Two of these, 100,000 a year, connect a tester's AAA cells to its circuit board. From the board's rear edge and underside: the board is 1.2 mm thick and has a plated hole of 1.5 mm, 2.6 mm in from the edge. The cell's axis runs level with the underside, square to the edge and in line with the hole. At one place the part meets a cell's plus button, 3.7 mm across; at the other it seats and is soldered to a coil spring of 4 mm outside diameter in 0.4 mm wire. Each is pressed toward the board with 3.3 N and carries a few milliamperes. In a 1 m fall the cell drives against it, and that blow must not hang on the solder joint.

The blow has to go into the board's edge, so the part is a plate lying flat against that edge, with a tail that only locates it and carries current.

It is stamped from 0.4 mm brass C260 in a progressive die and nickel plated: it conducts, solders and bends well. The plate is 5 x 5 mm. An emboss 0.5 mm high, 2 mm across its crest, stands 0.8 mm above the board's underside, so the edge runs behind it while the crest still falls within the plus button. Its 3 mm foot also enters the spring's 3.2 mm bore, so one shape serves both places.

The tail, 1.2 mm wide, arches over the board's edge and turns down through the hole, ending 1.2 mm below. Both bends have an inside radius of 0.4 mm, one thickness.

A hard fall on the tool's tip may flatten the emboss by an estimated 0.3 to 0.5 mm; samples must show that contact remains.

CAD program (OpenSCAD, mm):

```openscad
// Contact post. z = 0 is the board's rear edge, and z points to the cell; y points up, from 0.8 mm above the board's underside.

$fn = 96;

STRIP = 0.4;
BEND_R = 0.4;
PIP_D = 2;
PIP_H = 0.5;
POST_W = 5;
POST_CORNER = 0.6;
TAIL_W = 1.2;
TAIL_L = 3;
TAIL_DROP = 2;
TAIL_REACH = 2.8;
eps = 0.01;

// An emboss that a cell's plus button bears on, or that seats a spring.
// Its foot goes eps below z = 0.
module pip() {
    rotate_extrude()
        polygon([
            [0, -eps],
            [PIP_D / 2 + PIP_H, -eps],
            [PIP_D / 2 + PIP_H, 0],
            [PIP_D / 2, PIP_H],
            [0, PIP_H]
        ]);
}

// A block from the tail's open side to end, rounded at its far edges.
// A cutter goes over the open side and the flanks.
module bent_block(end, height, radius, over = 0) {
    width = TAIL_W + 2 * over;
    translate([0, 0, middle])
        hull() {
            translate([-width / 2, -TAIL_DROP - over, -height / 2])
                cube([width, TAIL_DROP + over, height]);
            for (side = [-1, 1])
                translate([0, end - radius, side * (height / 2 - radius)])
                    rotate([0, 90, 0])
                        cylinder(h = width, r = radius, center = true);
        }
}

top = TAIL_L + BEND_R + STRIP;
middle = (STRIP - TAIL_REACH) / 2;

module tail() {
    difference() {
        bent_block(top, TAIL_REACH + STRIP, BEND_R + STRIP);
        bent_block(top - STRIP, TAIL_REACH - STRIP, BEND_R, over = eps);
    }
}

module post() {
    difference() {
        union() {
            linear_extrude(STRIP)
                offset(r = POST_CORNER)
                    offset(delta = -POST_CORNER)
                        square(POST_W, center = true);
            tail();
            translate([0, 0, STRIP])
                pip();
        }
        pip();
    }
}

post();
```
